Customers bolt grippers to this disc at the end of a robot arm. Heights are measured inward from its tool face.

- Tool face to ISO 9409-1-50-4-M6: four M6 on a 50 mm circle at 0, 90, 180 and 270°, a 31.5 mm centring recess and a 6 mm pin hole on the same circle at 45°.
- The arm's end is a tube, 78 mm outside and 59 mm inside, whose face lies at 9 mm. It has six M4 threads on a 66 mm circle, the first at 0°.
- Inside, a circuit board stands on three M3 standoffs with 6 mm studs, on a 40 mm circle at 150, 240 and 330°. The board's underside is at 17 mm and the standoffs are 6 mm long.
- Load: 20 kg carton and 4 kg gripper, with 107 N m of twist at peak.
- IP54; 500 a year.

The 17 mm board height less 6 mm standoffs puts the inner face at 11 mm. I use all of that as thread for the tool: the four M6 holes are tapped right through. At 107 N m each screw would carry 107 / (4 x 0.025) = 1,070 N if friction held nothing, which 6061 bears well.

The part is turned from 6061-T6, so the 31.5 mm recess and the 58.96 mm spigot, which centres it in the arm, share one axis. The spigot is 2 mm high. The recess is 6 mm deep and leaves a 5 mm floor. The through threads open into the arm, so each needs a tool's screw or a plug in it to keep splashes out. Nothing stops a screw that is too long, either: at 17 mm from the tool face it runs into the live circuit board, as an M6 x 25 does through an 8 mm gripper plate. A blind hole would pierce the 11 mm all the same: 8 mm of thread for an M6 x 16 in that plate, 2 mm for the tap's end and 1.5 mm for the drill's point make 11.5 mm. So "M6 MAX 11 mm DEEP" is engraved 0.3 mm deep in the tool face, where a fitter sees it before the tool goes on, and the manual must give the same limit. A screw at that limit ends 6 mm short of the board.

The pin hole is blind, 7 mm deep, so the pin cannot be pushed into the electronics. The standoff threads are blind too, and lie outside the recess. The six M4 heads sit in counterbores 4.5 mm deep, below the tool face, so a tool lies flat. Two of them come within 1.25 mm of an M6 thread, about as thin as the part gets.

The part in CadQuery (millimetres):

```python
"""Tool flange."""

import math
import cadquery as cq

SLIP = 0.04  # spigots and pilots, off the shaft
LEAD_IN = 0.5
PITCH = {3: 0.5, 4: 0.7, 5: 0.8, 6: 1, 8: 1.25, 10: 1.5}
TAP_DRILL = {3: 2.5, 4: 3.3, 5: 4.2, 6: 5, 8: 6.8, 10: 8.5}
CLEARANCE = {3: 3.4, 4: 4.5, 5: 5.5, 6: 6.6, 8: 9, 10: 11}
COUNTERBORE = {3: 6, 4: 7.5, 5: 9, 6: 11, 8: 14}

WRIST_OD = 78  # housing
FLANGE_THICK, FLANGE_SPIGOT = 9, 2
TOOL_BORE = 59
TOOL_SCREW_CIRCLE, TOOL_SCREWS = 66, 6
ISO_CIRCLE, ISO_RECESS, ISO_RECESS_DEPTH, ISO_PIN = 50, 31.5, 6, 6  # ISO 9409-1-50-4-M6
TOOL_SOCKET_ANGLES = (30, 90)
TOOL_BOARD_CIRCLE = 40
TOOL_BOARD_TURN, TOOL_BOARD_ANGLES = sum(TOOL_SOCKET_ANGLES) / 2, (90, 180, 270)
DOWN = (0, 0, -1)


def polar(radius, angle, z=0.0):
    return radius * math.cos(math.radians(angle)), radius * math.sin(math.radians(angle)), z


def hole_body(side):
    """A drill's body, revolved about z from its (r, z) outline."""
    return cq.Workplane("XZ").polyline(side).close().revolve(360, (0, 0, 0), (0, 1, 0))


def tapped(size, screwed_in):
    """A blind thread with two pitches to spare under the screw, and two more drilled."""
    thread = math.ceil(screwed_in + 2 * PITCH[size])
    depth = thread + 2 * PITCH[size]
    d = TAP_DRILL[size]
    return hole_body([(0, 0), (size / 2, 0), (size / 2, -thread), (d / 2, -thread), (d / 2, -depth), (0, -depth - 0.3 * d)])


TOOL_SCREW_SINK = 4.5
FLANGE_TOP = FLANGE_THICK + FLANGE_SPIGOT
PIN_PLACE = polar(ISO_CIRCLE / 2, 45)
PIN_DEPTH = 7
WARNING = ("M6 MAX", "11 mm DEEP")  # a screw 17 deep runs into the live board
ENGRAVED, CUTTER = 0.3, 0.4  # depth and width of the letters' strokes
STROKES = {  # letters 2 wide and 3 high
    "M": [[(0, 0), (0, 3), (1, 1.5), (2, 3), (2, 0)]],
    "6": [[(2, 3), (0, 3), (0, 0), (2, 0), (2, 1.6), (0, 1.6)]],
    "A": [[(0, 0), (1, 3), (2, 0)], [(0.5, 0.9), (1.5, 0.9)]],
    "X": [[(0, 0), (2, 3)], [(0, 3), (2, 0)]],
    "1": [[(0.4, 2.4), (1, 3), (1, 0)]],
    "m": [[(0, 0), (0, 2), (2, 2), (2, 0)], [(1, 2), (1, 0)]],
    "D": [[(0, 0), (0, 3), (1.2, 3), (2, 2.2), (2, 0.8), (1.2, 0), (0, 0)]],
    "E": [[(2, 3), (0, 3), (0, 0), (2, 0)], [(0, 1.5), (1.5, 1.5)]],
    "P": [[(0, 0), (0, 3), (2, 3), (2, 1.5), (0, 1.5)]],
}


def engraving():
    """The warning on the tool face, opposite the pin; it reads from outside."""
    sketch = cq.Sketch()
    for row, line in enumerate(WARNING):
        for k, letter in enumerate(line):
            left, foot = 3 * k - (3 * len(line) - 1) / 2, 0.75 - 4.5 * row
            for stroke in STROKES.get(letter, []):
                for (x0, y0), (x1, y1) in zip(stroke, stroke[1:]):
                    sketch = (
                        sketch.push([(left + (x0 + x1) / 2, foot + (y0 + y1) / 2)])
                        .rect(math.hypot(x1 - x0, y1 - y0) + CUTTER, CUTTER, angle=math.degrees(math.atan2(y1 - y0, x1 - x0)))
                        .reset()
                    )
    text_plane = cq.Plane(origin=polar(22.5, 225), xDir=polar(1, 135), normal=DOWN)
    return cq.Workplane(text_plane).placeSketch(sketch.clean()).extrude(-ENGRAVED)


# disc, spigot and recess
part = (
    cq.Workplane("XY")
    .circle(WRIST_OD / 2)
    .extrude(FLANGE_THICK)
    .edges("<Z")
    .chamfer(1)
    .edges(">Z")
    .chamfer(0.3)
    .faces(">Z")
    .workplane(origin=(0, 0, 0))
    .circle((TOOL_BORE - SLIP) / 2)
    .extrude(FLANGE_SPIGOT)
    .edges(">Z")
    .chamfer(0.3)
    .faces("<Z")
    .workplane(origin=(0, 0, 0))
    .hole(ISO_RECESS, ISO_RECESS_DEPTH)
    .edges("<Z")
    .edges(cq.selectors.RadiusNthSelector(0))
    .chamfer(LEAD_IN)
)

# tool threads and the flange's own screws, from the tool face
part = (
    part.faces("<Z")
    .workplane(origin=(0, 0, 0))
    .polarArray(ISO_CIRCLE / 2, 0, 360, 4)
    .hole(6)
    .faces("<Z")
    .workplane(origin=(0, 0, 0))
    .polarArray(TOOL_SCREW_CIRCLE / 2, 0, 360, TOOL_SCREWS)
    .cboreHole(CLEARANCE[4], COUNTERBORE[4], TOOL_SCREW_SINK)
)

# reamed pin hole
pin_hole = hole_body([(0, 0), (ISO_PIN / 2, 0), (ISO_PIN / 2, PIN_DEPTH), (0, PIN_DEPTH + 0.3 * ISO_PIN)])
part = part.cut(pin_hole.translate(PIN_PLACE))

# threads for the tool board's posts
post_hole = tapped(3, 6)
for a in TOOL_BOARD_ANGLES:
    part = part.cut(post_hole.translate(polar(TOOL_BOARD_CIRCLE / 2, TOOL_BOARD_TURN + a, FLANGE_TOP)))

result = part.cut(engraving())
```
